Output member of a waterproof mini servo: driven by a pinion, it turns the horn and the position sensor. Heights in mm from the lower bearing's thrust face.

- Lower bearing: bore 3.64, free to 3.4 deep. Upper: bronze bush, bore 5.85, 8.6 to 10.6; above it an O-ring, 5.5 x 0.8, in a 7.14 bore. Case top 12.2.
- Pinion at 7.9 centres, behind the axis: PA6-GF30, 8 teeth, module 0.6, shift 0.15, 3.3 to 8.4. Ratio 18:8. Below it a 10.16 wheel on the same axis.
- Room 12.1 wide.
- Sensor shaft from below: 2.0, flat to 1.5, tip at 2.8, with a 0.3 chamfer. Spare it side loads.
- Fixed stop ribs, tops at 1.8, beyond 2.85 from the axis, faces 1.0 behind it: stop at ±90°.
- Horn: 25-tooth spline, 5.8 x 3.8; 2.6 tapping screw.
- 0.19 N m at the teeth; 50 N sideways at the spline's tip. IP67.
- 100,000 a year.

Wheel, shaft and spline are one acetal moulding: it slides well in bronze and nylon, and no joint has to carry the torque. The 18 teeth are 4.6 mm wide. 190/5.4 = 35 N gives about 42 MPa at their roots, against a 65 MPa yield.

The knock bends the shaft most at the bush: 50 x 6.5 = 325 N mm, or 17 MPa. The 5.8 mm journal runs straight up into the spline, so bush and O-ring slip over it. Below the wheel the shank narrows to 5.2 mm to pass the neighbouring wheel, then to a 3.6 mm stub.

The sensor's socket grips only the last 0.5 mm of the shaft below its chamfer, so the bearings take side loads first. The horn screw's hole is blind and stops 1.2 mm above the socket, which keeps water out.

A lug 2 mm wide under the wheel meets the stops. Eight core holes thin the thick wheel. The mould parts at the wheel's top, so no line crosses teeth or journals.

CAD program (CadQuery, mm):

```python
"""Output gear. The wheel's underside lies on z = 0, 3.6 above the lower bearing's thrust face.

The constants ending in _Z, and SOCKET_TOP, count from the servo's underside, 19.4 below that face.
"""

import math
import cadquery as cq

DRAFT = 0.5
LEAD_IN = 0.3
LEAD_IN_ANGLE = 30
SMALL_LEAD_IN = 0.15
PRESSURE_ANGLE = 20
OUTPUT_WHEEL = dict(module=0.6, count=18, shift=0.02, tip_d=11.7, root_d=9.28, thinning=0.02)
END_PLAY = 0.15
SPLINE_D, SPLINE_ROOT_D, SPLINE_TEETH = 5.8, 5.35, 25  # 25T servo horn spline
SPLINE_Z, SPLINE_TIP_Z, SPLINE_EDGE_R, SPLINE_LAND = 31.7, 35.5, 0.5, 0.15
HORN_MOUTH_D, HORN_MOUTH_DEPTH = 3.2, 1.9
HORN_HOLE_D, HORN_HOLE_DEPTH = 2.1, 9  # pilot for the 2.6 tapping screw of a horn
OUTPUT_Z, OUTPUT_FACE, SHOULDER_D, SHANK_D, STUB_D, STUB_L = 23, 4.6, 7.6, 5.2, 3.6, 3
OUTPUT_CORE_D, OUTPUT_CORE_R, OUTPUT_CORE_DEPTH = 1, 3.15, 3
HUB_Z = 19.4
LUG_W = 2
LUG_R = 4.5
LUG_H = 3.3
BUSH_Z = 28
SOCKET_D, SOCKET_TOP, GRIP_Z, GRIP_RAMP, GRIP_PRESS = 2.2, 25.3, 21.4, 1, 0.04
POT_SHAFT_D = 2
POT_FLAT = 1.5


def polar(r, angle):
    return (r * math.cos(angle), r * math.sin(angle))


def lean(length, angle=DRAFT):
    """How far a side drafted by angle leans over a length."""
    return length * math.tan(math.radians(angle))


def turned(points):
    """A profile of (radius, z) points revolved about the z axis."""
    return cq.Workplane("XZ").polyline(points).close().revolve(360, (0, 0), (0, 1))


def toothed(module, count, shift, tip_d, root_d, thinning):
    """Involute outline with round roots; one tooth points to +y."""
    alpha = math.radians(PRESSURE_ANGLE)
    pitch_r = module * count / 2
    base_r, tip_r, root_r = pitch_r * math.cos(alpha), tip_d / 2, root_d / 2
    start_r = max(base_r, root_r + module / 2)
    thickness = module * (math.pi / 2 + 2 * shift * math.tan(alpha)) - thinning

    def half_angle(r):
        roll = math.acos(base_r / r)
        return thickness / (2 * pitch_r) + math.tan(alpha) - alpha - math.tan(roll) + roll

    radii = [start_r + (tip_r - start_r) * (k / 4) ** 1.5 for k in range(5)]
    step = 2 * math.pi / count
    outline = cq.Workplane("XY").moveTo(*polar(start_r, math.pi / 2 - half_angle(start_r)))
    for k in range(count):
        middle = math.pi / 2 + k * step
        rising = [polar(r, middle - half_angle(r)) for r in radii]
        falling = [polar(r, middle + half_angle(r)) for r in reversed(radii)]
        outline = (
            outline.spline(rising[1:], includeCurrent=True)
            .threePointArc(polar(tip_r, middle), falling[0])
            .spline(falling[1:], includeCurrent=True)
            .threePointArc(polar(root_r, middle + step / 2), polar(start_r, middle + step - half_angle(start_r)))
        )
    return outline.close()


def pot_socket():
    """The room for the potentiometer's shaft in the output gear. A ramp turns its flat home, and a cone leads its tip into the grip."""
    mouth, grip, top = (z - OUTPUT_Z for z in (HUB_Z - STUB_L, GRIP_Z, SOCKET_TOP))
    flat_y, grip_r, mouth_r = POT_FLAT - POT_SHAFT_D / 2, (POT_SHAFT_D - GRIP_PRESS) / 2, SOCKET_D / 2
    throat_r = mouth_r - lean(grip - mouth)
    bore = turned([(0, mouth), (mouth_r, mouth), (throat_r, grip - LEAD_IN), (grip_r, grip), (grip_r, top), (0, top)])
    lead_in = cq.Solid.makeCone(mouth_r + lean(LEAD_IN, LEAD_IN_ANGLE), mouth_r, LEAD_IN, cq.Vector(0, 0, mouth))
    flat = (
        cq.Workplane("YZ")
        .polyline([(flat_y, grip - GRIP_RAMP), (SOCKET_D, grip - 3 * GRIP_RAMP), (SOCKET_D, top), (flat_y, top)])
        .close()
        .extrude(SOCKET_D, both=True)
    )
    return bore.union(cq.Workplane(obj=lead_in)).cut(flat)


shoulder, spline, tip, hub = (z - OUTPUT_Z for z in (BUSH_Z - END_PLAY, SPLINE_Z, SPLINE_TIP_Z, HUB_Z))

# Shank past the neighbouring wheel, and the stub that runs in the lower bearing
shaft = (
    turned([
        (0, hub - STUB_L),
        (STUB_D / 2, hub - STUB_L),
        (STUB_D / 2, hub),
        (SHANK_D / 2 - lean(-hub), hub),
        (SHANK_D / 2, 0),
        (SHOULDER_D / 2 + lean(shoulder - OUTPUT_FACE), OUTPUT_FACE),
        (SHOULDER_D / 2, shoulder),
        (SPLINE_D / 2, shoulder),
        (SPLINE_D / 2, tip),
        (0, tip),
    ])
    .edges(">Z").fillet(SPLINE_EDGE_R)
    .edges("<Z").chamfer(SMALL_LEAD_IN)
)
gear = toothed(**OUTPUT_WHEEL).extrude(OUTPUT_FACE).union(shaft)

# Horn spline
gap = math.pi * SPLINE_D / SPLINE_TEETH - SPLINE_LAND
depth = (SPLINE_D - SPLINE_ROOT_D) / 2
groove = cq.Wire.makePolygon(
    [cq.Vector(0, -SPLINE_LAND / 2), cq.Vector(depth, -gap / 2), cq.Vector(depth, gap / 2), cq.Vector(0, SPLINE_LAND / 2)],
    close=True,
)
grooves = (
    cq.Workplane("XY", origin=(0, 0, spline))
    .polarArray(SPLINE_ROOT_D / 2, 0, 360, SPLINE_TEETH)
    .eachpoint(lambda loc: groove.moved(loc), True)
    .extrude(tip - spline)
)
gear = gear.cut(grooves)

horn_hole = turned([
    (0, tip),
    (HORN_MOUTH_D / 2, tip),
    (HORN_MOUTH_D / 2 - lean(HORN_MOUTH_DEPTH, 4 * DRAFT), tip - HORN_MOUTH_DEPTH),
    (HORN_HOLE_D / 2, tip - HORN_MOUTH_DEPTH),
    (HORN_HOLE_D / 2 - lean(HORN_HOLE_DEPTH - HORN_MOUTH_DEPTH), tip - HORN_HOLE_DEPTH),
    (0, tip - HORN_HOLE_DEPTH),
])
gear = (
    gear.cut(horn_hole)
    .edges("%CIRCLE")
    .filter(lambda e: round(2 * e.radius(), 3) in (HORN_MOUTH_D, HORN_HOLE_D))
    .chamfer(SMALL_LEAD_IN)
)

# Core holes, one under every second tooth but at the stop lug
step = 2 * 360 / OUTPUT_WHEEL["count"]
core = cq.Solid.makeCone(OUTPUT_CORE_D / 2, OUTPUT_CORE_D / 2 - lean(OUTPUT_CORE_DEPTH), OUTPUT_CORE_DEPTH)
cores = (
    cq.Workplane("XY")
    .polarArray(OUTPUT_CORE_R, 90 + step, step, OUTPUT_WHEEL["count"] // 2 - 1, fill=False)
    .eachpoint(lambda loc: core.moved(loc), True)
)
lug = cq.Workplane("XY").center(0, LUG_R / 2).rect(LUG_W, LUG_R).extrude(-LUG_H, taper=DRAFT)

result = gear.cut(cores).union(lug).cut(pot_socket())
```
